The white ABS shell of our delivery robot has four oval openings for optional distance sensors. Most robots leave without them, so each opening needs a cover: 4,000 a year.

The shell is a drum with an inner radius of 222 mm and an outer radius of 225 mm. Each opening is a slot with round ends, 48 mm wide and 24 mm high, cut straight through along the radius at its middle. The deck's underside lies 19.5 mm above the opening's centre. Covers go in from the inside while the shell is still open. Nothing may stand proud of the drum, where it would catch on door frames, and a hand pressing from outside must not push the cover in easily. The robot is wiped down with cleaning agents.

Fitted from inside, the cover can carry a flange that a glue joint holds against the drum's inner face. The flange is 2 mm larger than the opening all round and curved to the same 222 mm radius, so the bond line stays even. At 28 mm high it clears the deck.

I mould it in ABS like the shell: it bonds well to the drum and matches it. The raised part enters the opening with 0.25 mm of play. Its face has a radius of 224 mm, so it sits 1 mm below the drum's surface, and scatter in moulding or glue cannot push it proud.

The back is hollowed to leave a 2 mm face, 1.75 mm side walls and a 1.6 mm flange. Walls this close in thickness cool evenly, and no sink mark shows in front.

The part in FreeCAD (millimetres):

```python
"""Blank. The origin lies on the drum's inner face at the opening's centre; -y points out of the drum and z up."""

import FreeCAD as App
import Part
from FreeCAD import Vector

DRUM_R, WALL = 225, 3
INNER_R = DRUM_R - WALL
OVAL_W = 48
OVAL_H = 24
OVAL_FLANGE = 2
BLANK_SUNK = 1

face_r = DRUM_R - BLANK_SUNK


def drum(radius):
    return Part.makeCylinder(radius, 2 * OVAL_H, Vector(0, INNER_R, -OVAL_H))


def layer(grow, inner, outer):
    r = OVAL_H / 2 + grow
    x = (OVAL_W - OVAL_H) / 2
    y = 6
    outline = Part.Wire([
        Part.LineSegment(Vector(-x, y, -r), Vector(x, y, -r)).toShape(),
        Part.Arc(Vector(x, y, -r), Vector(x + r, y, 0), Vector(x, y, r)).toShape(),
        Part.LineSegment(Vector(x, y, r), Vector(-x, y, r)).toShape(),
        Part.Arc(Vector(-x, y, r), Vector(-x - r, y, 0), Vector(-x, y, -r)).toShape(),
    ])
    band = Part.Face(outline).extrude(Vector(0, -12, 0))
    return band.common(drum(outer)).cut(drum(inner))


cap = layer(OVAL_FLANGE, INNER_R - 1.6, INNER_R)
cap = cap.fuse(layer(-0.25, INNER_R - 1, face_r)).removeSplitter()
cap = cap.cut(layer(-2, INNER_R - 3, face_r - 2)).removeSplitter()

result = cap
Part.show(result)
```
